This is the low guard around the wheels at the body end of a driverless truck. It also carries the bumper. Datum: the flat bulkhead behind it, the centreline and the floor.

Four mounting lugs have M6 threads at heights 98 and 120. Two face forward at 392 mm from the bulkhead, 130 either side of the centreline. Two face outward at 365 from the centreline, 10 from the bulkhead. The castors sweep out to 360.

The bumper's 6 mm rail wraps the outside, with a 100 mm inside corner radius. Its M5 threads are in front, at 0 and 240 either side; its side holes are 35 from the bulkhead; all are at height 62. The bumper's cable enters at 185 to the near side, same height, with an M12 plug that needs a 20 mm hole.

Scanners look out above, so stay below 140. Leave 25 under it. Mechanics remove it for wheel work. We build 200 a year.

One strip of 5 mm S235 is laser-cut with its holes and rolled at two corners, so it needs no welded joints and comes off whole. It weighs about 6 kg, which one mechanic can handle.

The inner faces lie on the lugs at 365 mm, 5 mm outside the castors' sweep. The corners have a 95 mm inside radius, so the outside is the 100 that the bumper rail needs. The strip runs from 30 to 135 mm above the floor, which clears the floor below and the scanners' view above.

Eight 6.6 mm holes take the lug screws. In front, three 5.5 mm holes let the rail be screwed on from inside. At the sides the skirt itself is tapped M5, because there the screws come from outside. A 20 mm hole passes the bumper's plug.

The part in CadQuery (millimetres):

```python
"""Skirt. The bulkhead's face is at X = -165, with the skirt on its -X side; Y = 0 is the centreline, and near is -Y.

The solid's Z = 0 is its lower edge, 30 above the floor; the heights in the constants count from the floor.
"""

import cadquery as cq

SIDES = (-1, 1)
CLEAR = {3: 3.4, 4: 4.5, 5: 5.5, 6: 6.6, 8: 9, 10: 11, 12: 13.5}  # clearance holes, ISO 273
MAST_BACK = -160
WALL_T = 5
WALL_X = MAST_BACK - WALL_T  # the bulkhead's face toward the body
SKIRT_X, SKIRT_Y, SKIRT_Z, SKIRT_T, SKIRT_R = -562, 370, (30, 135), 5, 95
SKIRT_LUG, SKIRT_LUG_Y, SKIRT_SCREW_Z = (20, 130), 130, (98, 120)  # the skirt unscrews for work on the wheels
BUMPER_Z = (40, 84)
BUMPER_SCREW_X = -200
BUMPER_RAIL_Y = (-240, 0, 240)  # screws from inside the skirt
BUMPER_MID, BUMPER_WAY = sum(BUMPER_Z) / 2, (-390, -185)
CABLE_HOLE = 20


def block(inset, radius):
    """The space within the skirt's outside less an inset, open to the bulkhead, with its two front corners rounded."""
    return (
        cq.Workplane("XY", origin=(SKIRT_X + inset, 0, 0))
        .box(WALL_X - SKIRT_X - inset, 2 * (SKIRT_Y - inset), SKIRT_Z[1] - SKIRT_Z[0], centered=(False, True, False))
        .edges("|Z and <X")
        .fillet(radius)
    )


def front_holes(d, points):
    """Holes through the front, at (y, z)."""
    return cq.Workplane("YZ", origin=(SKIRT_X, 0, 0)).pushPoints(points).circle(d / 2).extrude(SKIRT_T)


def side_holes(d, points):
    """Holes through both sides, at (x, z)."""
    return cq.Workplane("XZ", origin=(0, SKIRT_Y, 0)).pushPoints(points).circle(d / 2).extrude(2 * SKIRT_Y)


z = BUMPER_MID - SKIRT_Z[0]
lug_z = [h - SKIRT_Z[0] for h in SKIRT_SCREW_Z]

result = (
    block(0, SKIRT_R + SKIRT_T)
    .cut(block(SKIRT_T, SKIRT_R))
    .cut(front_holes(CABLE_HOLE, [(BUMPER_WAY[1], z)]))
    .cut(front_holes(CLEAR[5], [(y, z) for y in BUMPER_RAIL_Y]))
    .cut(side_holes(5, [(BUMPER_SCREW_X, z)]))
    .cut(front_holes(CLEAR[6], [(s * SKIRT_LUG_Y, h) for s in SIDES for h in lug_z]))
    .cut(side_holes(CLEAR[6], [(WALL_X - SKIRT_LUG[0] / 2, h) for h in lug_z]))
)
```
